Two of these lie on either side of a tall projector stand and carry it on castors. Positions run along the foot from its middle.

- A steel channel, 50.7 mm wide inside, 30 mm deep and 105 mm long, drops over the foot with its centre at +36 mm.
- Two M6 bolts cross channel and foot horizontally at -2.5 and +74.5 mm, 15 mm below the channel's inside top.
- A castor screws in from below at -221 and at +221 mm. Its stem is M8 x 15 mm.
- The foot may be at most 500 mm long, end covers included.
- One castor may push up with 200 N, 11 mm outside its stem.
- The stand tips easily, so low weight helps it.
- Floors are wet-mopped. Yearly need: 40,000.

Welded S235 tube of 50 x 30 mm fills the channel with room for paint, and needs only sawing, drilling and powder coating. The length is 465 mm, which leaves 11.5 mm of tube beyond each castor's axis and room for end covers.

The longest overhang runs from the channel's end at -16.5 mm to the castor's wheel at -232 mm. The moment is 200 N x 215.5 mm = 43 N m; over a section modulus of about 3500 mm³ that is 12 MPa. The 2.5 mm wall is thus chosen for weight near the floor.

That wall would hold only two M8 threads, so the castor holes are 11.2 mm and countersunk, for flush M8 rivet nuts set after coating. They pierce the underside only. The channel bolts pass right through 7 mm holes in both side walls.

The model, in CadQuery:

```python
"""Foot."""

import cadquery as cq

base_l = 470
tube_w, tube_h, tube_r = 50, 30, 3
base_wall = 2.5
cross_y = 36
cap_t = 2.5
end_bolt_pitch = 77
bolt_hole = 7
castor_nut_d = 11
nut_sink = 0.8
nut_room = 0.2  # their holes are drilled so much larger, for the coat
castor_y = 221
foot_l = base_l - 2 * cap_t


def box_tube(w, h, r, t, length):
    outer = cq.Workplane("XY").box(w, length, h).edges("|Y").fillet(r)
    inner = cq.Workplane("XY").box(w - 2 * t, length, h - 2 * t).edges("|Y").fillet(r - t)
    return outer.cut(inner)


bolt_holes = (
    cq.Workplane("YZ")
    .pushPoints([(cross_y - end_bolt_pitch / 2, 0), (cross_y + end_bolt_pitch / 2, 0)])
    .circle(bolt_hole / 2)
    .extrude(tube_w, both=True)
)

foot = (
    box_tube(tube_w, tube_h, tube_r, base_wall, foot_l)
    .cut(bolt_holes)
    .faces("<Z")
    .workplane(origin=(0, 0, 0))
    .pushPoints([(0, -castor_y), (0, castor_y)])
    .cskHole(castor_nut_d + nut_room, castor_nut_d + 2 * nut_sink, 90, depth=2 * base_wall)
)

result = foot
```
